- Foot of a robot's upper body: it joins the spine to the column and holds the torso shell at the belt.
- Datum: column axis and the column's top face.
- Column: four M6 threads, 68 mm apart fore and aft, 28 mm across.
- Spine: a 40 mm square steel tube, welded upright on the axis.
- Shell's inside, 21 mm up: 106 mm dead ahead, 127 mm dead behind, and at two points 86 mm behind and 120 mm to each side.
- The shell's back half comes off for service with M4 screws at its three points. The front half stays on and shows no screw.
- Harness connector: 44 x 12 mm body, long side fore and aft, 70 mm left of the axis; two M3 screws 58 mm apart.
- Load: 90 N m forward through the spine.
- Needed: 150 a year.

One sheet can do both jobs if the shell's supports are bent out of it. I use 4 mm S235, laser-cut, which welds to the spine.

Forward load pulls on two column screws with 90 / 0.068 = 1,320 N together. They stand 14 mm outside the spine's wall, so the plate bends with 18.5 N m over roughly 56 mm: about 125 MPa, roughly half of yield.

The body is 104 x 176 mm, wide enough to frame the connector's slot on the left. Four arms run out to the shell and turn up into 16 mm wide tabs that lie against its inside at the belt. The three rear tabs are tapped M4, so the back half unscrews from outside. The front tab is plain and bonded. An 8 mm hole in the middle vents the closed spine when it is welded and coated.

The model, in CadQuery:

```python
"""Waist plate. Four stays end in tabs that lie against the inside of the belt."""

import math
import cadquery as cq

WALL = 3
DRAFT = 2  # the sides of each half lean in from its parting by this angle
SPINE = 20  # x of the parting of skirt, torso and head, which shows as a fine seam
TORSO = ((880, -109, 128, 138, 2.5), (930, -106, 127, 139, 2.6), (985, -112, 129, 144, 2.8), (1040, -133, 137, 152, 3.1),
         (1090, -161, 142, 158, 3.3), (1145, -179, 146, 162, 3.4), (1200, -158, 146, 163, 3.4), (1245, -114, 141, 163, 3.2),
         (1285, -80, 124, 161, 2.8), (1309, -64, 105, 151, 2.5), (1321, -58, 93, 130, 2.3), (1327, -55, 86, 98, 2.1),
         (1335, -53, 82, 72, 2), (1349, -52, 80, 60, 2), (1364, -52, 80, 58, 2))
RELIEF = 3
WAIST_SCREW_Z, WAIST_ANGLES, WAIST_SAGS = 930, (-55, 0, 55, 180), (0.45, 0.05, 0.45, 0.1)  # three tabs are screwed, the front one is bonded
CAP_BOLTS = (68, 28)
WAIST_PLATE, WAIST_PLATE_Z, WAIST_TAB_W = (104, 176, 4), 909, 16
PLUG, PLUG_Y, PLUG_SCREWS = (44, 12, 30), -70, 58
CLEAR = {3: 3.4, 4: 4.5, 5: 5.5, 6: 6.6}  # ISO 273 clearance holes


def through(rows):
    """A function of 0..1 that runs smoothly through the rows."""
    steps = [math.hypot(b[0] - a[0], max(abs(v - u) for u, v in zip(a[1:4], b[1:4]))) for a, b in zip(rows, rows[1:])]
    rates = [[(v - u) / h for u, v in zip(a, b)] for a, b, h in zip(rows, rows[1:], steps)]
    slopes = [*rates, rates[-1]]
    for _ in range(30):
        for k, (g, h) in enumerate(zip(steps, steps[1:]), 1):
            slopes[k] = [(3 * (h * p + g * q) - h * a - g * b) / (2 * (g + h)) for p, q, a, b in zip(rates[k - 1], rates[k], slopes[k - 1], slopes[k + 1])]
        for end, beside in ((0, 1), (-1, -2)):
            slopes[end] = [(3 * p - a) / 2 for p, a in zip(rates[end], slopes[beside])]
    run = [sum(steps[:k]) for k in range(len(rows))]

    def row(f):
        k = min(max(sum(s <= f * run[-1] for s in run) - 1, 0), len(steps) - 1)
        t, h = (f * run[-1] - run[k]) / steps[k], steps[k]
        return [(1 + 2 * t) * (1 - t) ** 2 * a + t * (1 - t) ** 2 * h * p + t * t * (3 - 2 * t) * b + t * t * (t - 1) * h * q
                for a, b, p, q in zip(rows[k], rows[k + 1], slopes[k], slopes[k + 1])]
    return row


def skin(rows):
    """The point at (0..1 up, angle round from the back), a depth under the surface. Sections are widest at the spine."""
    row = through(rows)

    def outer(f, a):
        z, front, back, half, n = row(f)
        c, s = math.cos(a), math.sin(a)
        r = (abs(c) ** n + abs(s) ** n) ** (-1 / n)
        x = r * c * (back - SPINE if c > 0 else SPINE - front)
        lean = abs(x) * math.tan(math.radians(DRAFT))
        return cq.Vector(SPINE + x, r * s * (half - lean), z)

    def point(f, a, depth=0, e=1e-4):
        if not depth:
            return outer(f, a)
        return outer(f, a) - (outer(f, a + e) - outer(f, a - e)).cross(outer(f + e, a) - outer(f - e, a)).normalized() * depth
    return point


def level(point, z):
    """How far up the skin, 0..1, that height lies."""
    low, high = 0, 1
    for _ in range(30):
        f = (low + high) / 2
        low, high = (f, high) if point(f, 0).z < z else (low, f)
    return f


def seat(rows, z, degrees, depth=0):
    """The tangent plane of a shell at that height and angle: z points out, x is level and y points up."""
    point = skin(rows)
    f = level(point, z)
    on, under, deep = (point(f, math.radians(degrees), d) for d in (0, 1, depth))
    return cq.Plane(deep, cq.Vector(0, 0, 1).cross(on - under), on - under)


def upright(origin, out):
    """A frame at height 0 under a point of a shell: x points out, z up."""
    return cq.Location(cq.Plane((origin.x, origin.y, 0), (out.x, out.y, 0), (0, 0, 1)))


WAIST_SEATS = [seat(TORSO, WAIST_SCREW_Z, a, -RELIEF) for a in WAIST_ANGLES]


def shell_stay(at, sag, z, t, root):
    """An arm of a plate at height z that starts so far from the middle, and ends in a tab behind this seat of the torso."""
    tab = at.origin - at.zDir * (WALL + sag + t / 2)
    high, lean = at.origin.z - z, -at.zDir.z
    tip = math.copysign(8, high)
    start = root - math.hypot(tab.x, tab.y)
    bend = (-lean * (high - t / 2), t / 2)
    end = (lean * tip, high + tip)

    # half the sheet's thickness, square to the tab and along the mitre of the bend
    angle = math.atan2(end[1] - bend[1], end[0] - bend[0])
    dx, dz = -math.sin(angle) * t / 2, math.cos(angle) * t / 2
    mitre = math.tan(angle / 2) * t / 2
    outside = (bend[0] + mitre, 0)
    inside = (bend[0] - mitre, t)

    stay = (
        cq.Workplane("XZ")
        .polyline([(start, 0), outside, (end[0] - dx, end[1] - dz), (end[0] + dx, end[1] + dz), inside, (start, t)])
        .close()
        .extrude(WAIST_TAB_W / 2, both=True)
        .edges(cq.selectors.NearestToPointSelector((outside[0], 0, outside[1])))
        .fillet(2 * t)
        .edges(cq.selectors.NearestToPointSelector((inside[0], 0, inside[1])))
        .fillet(t)
    )
    return cq.Workplane(obj=stay.val().moved(upright(tab, at.zDir)))


t = WAIST_PLATE[2]
waist = cq.Workplane("XY").box(*WAIST_PLATE, centered=(True, True, False)).edges("|Z").fillet(10)
for at, sag in zip(WAIST_SEATS, WAIST_SAGS):
    waist = waist.union(shell_stay(at, sag, WAIST_PLATE_Z, t, 45))
for at in WAIST_SEATS[:3]:
    waist = waist.cut(cq.Workplane(at).circle(2).extrude(-4 * t).translate((0, 0, -WAIST_PLATE_Z)))

vent = cq.Workplane("XY").circle(4).extrude(t)  # vents the spine
bolts = cq.Workplane("XY").rarray(*CAP_BOLTS, 2, 2).circle(CLEAR[6] / 2).extrude(t)
plug = (
    cq.Workplane("XY", origin=(0, PLUG_Y, 0))
    .box(PLUG[0] + 1, PLUG[1] + 1, t, centered=(True, True, False))
    .edges("|Z")
    .fillet(1)
)
screws = (
    cq.Workplane("XY", origin=(0, PLUG_Y, 0))
    .pushPoints([(-PLUG_SCREWS / 2, 0), (PLUG_SCREWS / 2, 0)])
    .circle(1.5)
    .extrude(t)
)

result = waist.cut(vent).cut(bolts).cut(plug).cut(screws)
```
